This is the shell of the rollers that carry a treadmill's walking belt. The belt is 540 mm wide and must centre itself; it may wander up to 13 mm each way before it runs off. A steel hub closes each end for good: its spigot is 74 mm across and 27 long, and behind it a 3 mm flange, 79 across, butts against your part. Over both flanges the roller measures 566 mm. The working diameter is 80 mm, since the drive ratio is set for it.

Allow 3,500 N of belt pull in all, spread over the width, at 240 rpm. Dry indoor air, some dust and sweat. We need 120 a year.

Two flanges of 3 mm leave 560 mm for the tube. It is sawn from S355 tube, 80 across with a 3 mm wall, so its 74 bore takes the hubs' spigots.

Under 3,500 N the tube bends with 3,500 × 566 / 8 = 248 N m. That is 18 MPa on a section modulus of 13,470 mm³, and it sags 0.07 mm. Stiffness matters more than strength here, because sag works against the crown that steers the belt.

The crown is turned on the lathe as two tapers. The middle 280 mm stays cylindrical; each outer 140 mm falls by 0.5 mm in radius, seven times the sag. That brings the ends to 79 mm, flush with the hub flanges, and still leaves 2.5 mm of wall for the weld. Two straight tapers are simpler to turn and measure than a full curve. Zinc plating after welding keeps sweat off the steel.

CAD program (CadQuery, mm):

```python
"""Roller tube."""

import cadquery as cq

ROLLER_D = 80
ROLLER_HALF = 283
ROLLER_WALL = 3
CROWN = (140, 0.5)

r, end = ROLLER_D / 2, ROLLER_HALF - 3
half = [(r, end - CROWN[0]), (r - CROWN[1], end), (r - ROLLER_WALL, end)]
tube = (
    cq.Workplane("XZ")
    .polyline([*((x, -z) for x, z in half[::-1]), *half])
    .close()
    .revolve(360, (0, 0), (0, 1))
)

result = tube
```
